One end of a logger's pressure tube needs a plug that also gives a line or hook, up to 20 mm thick, something to hold when the 2.5 kg unit is handled; allow 125 N of pull. From the tube's end face, its 64 mm body has a 57 mm mouth for 13.5 mm, tapering by 16 mm to a 54.5 mm sealing bore that ends at 27 mm, with three evenly spaced M4 countersunk screws at 9 mm and the logger starting at 26.2 mm. It works in salt water at 1 MPa, and 20 are required each year.

Plug and handle are one solid acetal turning, so the eye's hole can't open a path into the tube. Acetal needs no coating in salt water and won't scratch the tube's sealing bore.

The 26 mm spigot stops just before the logger. Its 3 mm O-ring sits 20 mm in, past the screws, with 0.7 mm of squeeze. Three blind M4 threads, 10 mm deep, hold the plug in air; under water the pressure does.

Outside, the nose is 62 mm across and 86 mm long, with its end rounded to 25 mm so that it doesn't snag. Two flats, each 7 mm from the axis, thin it to 14 mm and keep the pull in line with the tube, and a 22 mm cross hole takes the line or hook. A single flat 14 mm from the axis would leave 45 mm, and with 2 mm to spare over that length a 20 mm hook would have to be almost straight. Through 14 mm, a 20 mm hook with a 40 mm bowl takes up 40 − √(20² − 7²) = 21.3 mm of the hole, so it passes. About 21 mm of material remains beyond the hole, ample for 125 N at this thickness.

The model, in FreeCAD:

```python
"""Sonde eye."""

import FreeCAD as App
import Part
from FreeCAD import Vector
from math import cos, radians, sin

SPIGOT_SCREW, RELIEF_L, SPIGOT_RING, SPIGOT_L, RELIEF = 9, 13.5, 20, 26, 1.25
SPIGOT_PLAY = 0.1  # a side
SONDE_D = 64
SONDE_SEAT = 54.5
EYE_L, EYE_NECK, EYE_Z, EYE_FLAT, EYE_TURN = 86, 22, 54, 7, 30  # a flat on each side, so that a curved hook passes the hole
PITCH = {4: 0.7}
Y, Z = Vector(0, 1, 0), Vector(0, 0, 1)


def turn(*corners):
    """Revolves (radius, z) corners about z."""
    points = [Vector(x, 0, z) for x, z in corners]
    return Part.Face(Part.makePolygon(points + points[:1])).revolve(Vector(), Z, 360)


def tapped(at, m, depth, way):
    """Blind thread, with its core hole three pitches deeper."""
    core, end = round(m - PITCH[m], 1) / 2, depth + 3 * PITCH[m]
    tool = turn((0, 1), (m / 2, 1), (m / 2, -depth), (core, -depth), (core, -end), (0, -end - 0.6 * core))
    tool.Placement = App.Placement(at, App.Rotation(Z, way))
    return tool


def cap_pilot(bore):
    return bore / 2 + RELIEF - SPIGOT_PLAY


def cap_spigot(bore, cord):
    """Corners of a cap's spigot from the lip to its tip; the O-ring has 23% squeeze."""
    r, root, half, step = bore / 2 - SPIGOT_PLAY, bore / 2 - round(0.78 * cord, 1), round(0.68 * cord, 1), RELIEF_L - 0.5
    groove = [(r, -SPIGOT_RING + half), (root, -SPIGOT_RING + half), (root, -SPIGOT_RING - half), (r, -SPIGOT_RING - half)]
    tip = [(r, -SPIGOT_L + 1), (r - 1, -SPIGOT_L)]
    return [(cap_pilot(bore), 0), (cap_pilot(bore), -step), (r, -step - 2 * RELIEF), *groove, *tip]


def sonde_plug(start, *nose):
    plug = turn((0, -SPIGOT_L), *cap_spigot(SONDE_SEAT, 3)[::-1], *nose)
    threads = []
    for k in range(3):
        angle = radians(start + 120 * k)
        way = Vector(cos(angle), sin(angle), 0)
        threads.append(tapped(way * cap_pilot(SONDE_SEAT) - Z * SPIGOT_SCREW, 4, 10, way))
    return plug.cut(threads)


def make_sonde_eye():
    r = SONDE_D / 2 - 1
    eye = sonde_plug(30 - EYE_TURN, (r, 0), (r, EYE_L), (0, EYE_L))
    eye = eye.makeFillet(25, [e for e in eye.Edges if e.CenterOfMass.z > EYE_L - 0.01])
    for y in (-EYE_FLAT - r, EYE_FLAT):
        eye = eye.cut(Part.makeBox(SONDE_D, r, EYE_L, Vector(-SONDE_D / 2, y, EYE_NECK)))
    return eye.cut(Part.makeCylinder(22 / 2, SONDE_D, Vector(0, -SONDE_D / 2, EYE_Z), Y))


result = make_sonde_eye()
Part.show(result)
```
